When a positioner's two columns are lined up, the height of each foot is trimmed at its two seats. We need the piece that fills the gap there.

The seat is a flat steel face 240 × 100 mm. Taking the middle foot screw as datum, it reaches 120 mm each way along the machine, 30 mm outward and 70 mm inward. Three M16 screws stand in a row along the machine at 90 mm pitch. They stay in place during trimming and are only slackened. The fitter can reach the gap from the outer side. When all is in line, a 10 mm dowel is fitted through everything, 45 mm along the row from the middle screw.

The gap is nominally 1 mm and may end anywhere from 0.5 to 1.5 mm. The joint sees damp workshop air for years and is never repainted inside. 600 a year.

The screws stay in, so closed holes are out: the shim has to slide in past them. Three slots, 16.5 mm wide, run from the inner edge and end in a half round at the screws. The fitter pushes the shim in from outside until the slot ends meet the screws, and it is then in place.

The outline matches the seat at 240 × 100 mm, so the clamped area stays large: about 200 cm² after the slots. Between two slots 73.5 mm of sheet remains, and the dowel hole sits in the middle of it, reamed in place with the parts above and below.

The material is stainless 304 sheet, because it needs no coat, and a coat would add an uncertain thickness. Laser cutting lets the same outline be cut from 0.5 to 1.5 mm sheet; 1 mm is the nominal.

The part in CadQuery (millimetres):

```python
"""Column shim. Slides in from the side under the slackened screws, and is reamed for the dowel with foot plate and pad.

The origin is the centre of the sheet's underside; y points outward, and the middle screw stands at y = 20.
"""

import cadquery as cq

DOWEL_TIGHT = 9.98
FOOT_PLATE_L = 240
FOOT_PLATE_W = 540
PLATE_CORNER = 4
PAD_W = 100
PAD_Y = (FOOT_PLATE_W - PAD_W) / 2
COLUMN_SCREW_Y, COLUMN_SCREW_XS = 240, (-90, 0, 90)
COLUMN_DOWEL_X = 45  # flush, between the screws, where foot plate and pad can be reamed together once the hubs are in line
SHIM_T, SHIM_SLOT = 1, 16.5  # nominal; sheet of 0.5 to 1.5 brings the hubs in line within 0.2
PAD_HOLES = [(x, COLUMN_SCREW_Y - PAD_Y) for x in COLUMN_SCREW_XS]
PAD_DOWEL = (COLUMN_DOWEL_X, COLUMN_SCREW_Y - PAD_Y)

shim = (
    cq.Workplane("XY")
    .rect(FOOT_PLATE_L, PAD_W)
    .extrude(SHIM_T)
    .edges("|Z")
    .chamfer(PLATE_CORNER)
    .faces(">Z")
    .workplane(origin=(0, 0, 0))
    .pushPoints([(x, y - PAD_W / 2) for x, y in PAD_HOLES])
    .slot2D(PAD_W + SHIM_SLOT, SHIM_SLOT, 90)
    .cutThruAll()
    .pushPoints([PAD_DOWEL])
    .circle(DOWEL_TIGHT / 2)
    .cutThruAll()
)

result = shim
```
